- Four of these stand in a cross on a glider's printed tail cone and keep it pointing along its path at about 0.3 m/s.
- Datum: the cone's axis and its aft end. The cone's skin is at radius 38 mm at 80 mm ahead of the end, and 19 mm at 30 mm ahead. Its slots will be cut to suit the blade and can reach in to 5 mm from the axis.
- A spine fills the cone's centre further forward than 89 mm ahead of the end.
- Each blade needs at least 0.02 m² of side area outside the cone. Tip to tip, the tail may not exceed 550 mm.
- A 50 N knock at the tip must not break it.
- Always wet in use, salt or fresh.
- Eight a year.

A plain strip of constant section is enough: 100 mm chord, 245 mm long, starting 5 mm from the axis. That gives a 500 mm tail and about 0.023 m² outside the cone. The leading edge sits 80 mm ahead of the cone's end, clear of the spine, and the trailing edge stands 20 mm behind it.

The section is 5 mm thick, with an elliptic nose, a flat from 25 to 55% of the chord and a taper to a 1 mm edge. Its section modulus is about 280 mm³, so 50 N at the tip gives at most 50 × 245 / 280 = 44 MPa, which phenolic laminate carries.

Laminate does not corrode and glues well, so the root has no holes; it is bonded into its slot. The flat blank is ball-milled from both sides and painted against soaking. One symmetric shape serves all four positions.

CAD program (CadQuery, mm):

```python
"""Tail blade. The origin is the root's leading edge, 5 mm from the cone's axis and 80 mm ahead of its aft end; x points outward, y aft."""

import math

import cadquery as cq

TAIL_SPAN = 500
BLADE_CHORD = 100
BLADE_T = 5
BLADE_ROOT = 5
FOIL_NOSE, FOIL_FLAT, FOIL_EDGE = 0.25, 0.55, 1  # where the flat of the section starts and ends, and its trailing edge


def foil(chord, thickness, play=0.0):
    """Symmetric section in the YZ plane, leading edge at y = 0: an elliptic nose, a flat and a tapered tail."""
    nose, flat, half, edge = FOIL_NOSE * chord, FOIL_FLAT * chord, thickness / 2 + play, FOIL_EDGE / 2 + play
    tail = chord + play

    # middle of the tail's arc, which leaves the flat tangentially
    run, drop = tail - flat, half - edge
    angle = math.atan2(drop, run)
    radius = math.hypot(run, drop) / (2 * math.sin(angle))
    mid_y = flat + radius * math.sin(angle)
    mid_z = half - radius * (1 - math.cos(angle))

    return (
        cq.Workplane("YZ")
        .moveTo(nose, half)
        .ellipseArc(nose + play, half, 90, 270)
        .lineTo(flat, -half)
        .threePointArc((mid_y, -mid_z), (tail, -edge))
        .lineTo(tail, edge)
        .threePointArc((mid_y, mid_z), (flat, half))
        .close()
    )


BLADE_L = TAIL_SPAN / 2 - BLADE_ROOT

result = foil(BLADE_CHORD, BLADE_T).extrude(BLADE_L)
```
